We need a hub that fixes a plywood ratchet, 2 mm thick and 30 mm across, to a plain round steel axle of 2.0 mm. The ratchet's centre hole can be cut to any shape. The ratchet must sit square against the hub, and a neighbour keeps it from sliding off again. On the rear axle the hub also acts as a spacer: it must reach 7.7 mm from the ratchet's face to a part that turns beside it. The tyres slip at about 10 N mm; the hub must hold well above that, yet slip before the wood is crushed. A child presses it together by hand, with no tool. Two per toy make 40,000 a year.

Plain wire and hand assembly call for a press fit that forgives small errors, and 40,000 a year pays for a mould. The hub is polypropylene, which yields without cracking.

Three ribs, 0.4 mm wide and 4 mm long, stand in a 2.1 mm bore and close it to 1.9 mm. The axle crushes them. At 35 N/mm² and a friction of 0.25 it goes in with 42 N and slips at 42 N mm, four times what the tyres can pass. A full tight bore would take far more force.

The ratchet sits on a 2 mm seat with eight flutes, 5 mm over them and 3.8 mm at the core. At 42 N mm their flanks press on the wood with about 2 N/mm². Behind it the flutes grow to 5.6 mm, and this step squares the ratchet.

The sleeve runs on for 7.7 mm as the spacer. The mould parts at the step, and the sleeve has 0.6° of draft.

The part in CadQuery (millimetres):

```python
"""Ratchet hub. The ratchet is pressed on the short end, up to the step at z = 0: the flutes drive it, and a neighbour keeps it on."""

from math import asin, cos, pi, radians, sin, tan
import cadquery as cq

PLY = 2.5
THIN_PLY = 2  # the ratchet, and the middle layer of the clevis, which turns beside the hub on the rear axle
PLAY = 0.3  # between faces that move; the collars set it
LEAD_IN = 0.3
ROD_D = 2
TIGHT = 0.1  # interference of collars, hubs, rims and ratchets: twice the 0.05 that a small moulded size strays
GRIP_BORE = ROD_D - TIGHT
ENTRY_BORE, GRIP_RIBS, GRIP_RIB_WIDTH, GRIP_LENGTH = 2.1, 3, 0.4, 4
DRAFT = 1  # degrees; the hub takes 0.6 of it
FLUTES, FLUTE_WIDTH, HUB_CORE, HUB_SEAT_D, HUB_D = 8, 1, 3.8, 5, 5.6
REAR_RATCHET_Y = 12.5


def lean(height):
    """What the draft takes off over that height."""
    return height * tan(radians(DRAFT))


CLEVIS_Y = (THIN_PLY + PLY) / 2
CLEVIS_ROOM = 2 * CLEVIS_Y + PLY + 2 * PLAY  # on the rear axle, between a collar and the hub
HUB_SEAT, HUB_SLEEVE = THIN_PLY, REAR_RATCHET_Y - (THIN_PLY + CLEVIS_ROOM) / 2  # lengths on each side of the step


def polar(radius, angle):
    return radius * cos(angle), radius * sin(angle)


def fluted(diameter, less=0):
    """The section of the hub, or of the ratchet's hole, which is `less` smaller."""
    tip, core = (diameter - less) / 2, (HUB_CORE - less) / 2
    half_width = (FLUTE_WIDTH - less) / 2
    at_tip, at_core = asin(half_width / tip), asin(half_width / core)
    pitch = 2 * pi / FLUTES
    section = cq.Workplane("XY").moveTo(*polar(core, -at_core))
    for i in range(FLUTES):
        a = i * pitch
        section = (
            section.lineTo(*polar(tip, a - at_tip))
            .threePointArc(polar(tip, a), polar(tip, a + at_tip))
            .lineTo(*polar(core, a + at_core))
            .threePointArc(polar(core, a + pitch / 2), polar(core, a + pitch - at_core))
        )
    return section.close()


def between_ribs():
    """What is cleared out of a tight bore, so that only its ribs touch the axle."""
    length = HUB_SEAT + HUB_SLEEVE
    base = cq.Workplane("XY", origin=(0, 0, -HUB_SLEEVE))
    ribs = base.polarArray(ENTRY_BORE / 2, 0, 360, GRIP_RIBS).rect(ENTRY_BORE / 2, GRIP_RIB_WIDTH).extrude(length)
    return base.circle(ENTRY_BORE / 2).extrude(length).cut(ribs)


bore = GRIP_BORE / 2
grip_start = HUB_SEAT - LEAD_IN
grip_end = grip_start - GRIP_LENGTH

sleeve_end = fluted(HUB_D, 2 * 0.6 * lean(HUB_SLEEVE)).val().translate(cq.Vector(0, 0, -HUB_SLEEVE))
sleeve = cq.Workplane(obj=cq.Solid.makeLoft([sleeve_end, fluted(HUB_D).val()]))
seat = fluted(HUB_SEAT_D).extrude(HUB_SEAT)

# the bore, and lead-ins for the axle and the ratchet
section = (
    cq.Workplane("XZ")
    .polyline([
        (ENTRY_BORE / 2 + 0.6 * lean(HUB_SLEEVE + grip_end), -HUB_SLEEVE),
        (HUB_D, -HUB_SLEEVE),
        (HUB_D, grip_start),
        (HUB_SEAT_D / 2 + LEAD_IN, HUB_SEAT - 2 * LEAD_IN),
        (HUB_SEAT_D / 2 - LEAD_IN, HUB_SEAT),
        (bore + LEAD_IN, HUB_SEAT),
        (bore, grip_start),
        (bore, grip_end),
        (ENTRY_BORE / 2, grip_end - LEAD_IN),
    ])
    .close()
    .revolve(360, (0, 0), (0, 1))
)

result = sleeve.union(seat).intersect(section).cut(between_ribs())
```
